- Hangs the plastic body of a hoist handle on the steel rod through its middle.
- Datum: the rod's axis, at its upper shoulder. The rod is 16 mm across below it and an M12 stud above.
- A load cell, 24 mm across, screws down on the stud and clamps this part on the shoulder. The stud allows 6 mm for it. The lifted load passes through the stud.
- Below lies the body's 4 mm floor, then a collar with three M4 threaded inserts 8 mm deep, on a 16 mm radius at 30°, 150° and 270°. The screws are 18 mm long, with 7 mm heads.
- A 6.2 mm cable hole in the floor, 26 mm from the axis, must stay open.
- Load: the body's weight of a few kilograms, and pushes of up to 70 N.
- Dry, inside the handle. 120 a year.

The lifted load goes past this part, so a small ring of S235 is plenty. Its job is to spread the clamping of the rod's shoulder out to three screws.

At 44 mm across, it ends about 1 mm short of the cable hole and leaves 2.5 mm of metal outside the screw heads. The heads clear the load cell by only 0.5 mm, so the holes must be in the right place. They are drilled in a jig, 4.5 mm for M4.

The 6 mm thickness fills the room on the stud. With the 4 mm floor it leaves 8 mm of an 18 mm screw for the inserts. The bore is 12.4 mm, which passes the M12 thread and still rests on the shoulder.

The blank is laser-cut, and zinc keeps it from rusting unseen.

CAD program (CadQuery, mm):

```python
"""Rod flange."""

import cadquery as cq

CLEAR = {3: 3.4, 4: 4.5, 5: 5.5, 6: 6.6, 8: 9, 10: 11, 12: 13.5, 16: 17.5}  # ISO 273 medium

ROD_FLANGE_D = 44
ROD_FLANGE_T = 6


result = (
    cq.Workplane("XY")
    .circle(ROD_FLANGE_D / 2)
    .circle(12.4 / 2)
    .extrude(ROD_FLANGE_T)
    .faces(">Z")
    .workplane(origin=(0, 0, ROD_FLANGE_T))
    .polarArray(16, 30, 360, 3)
    .hole(CLEAR[4])
)
```
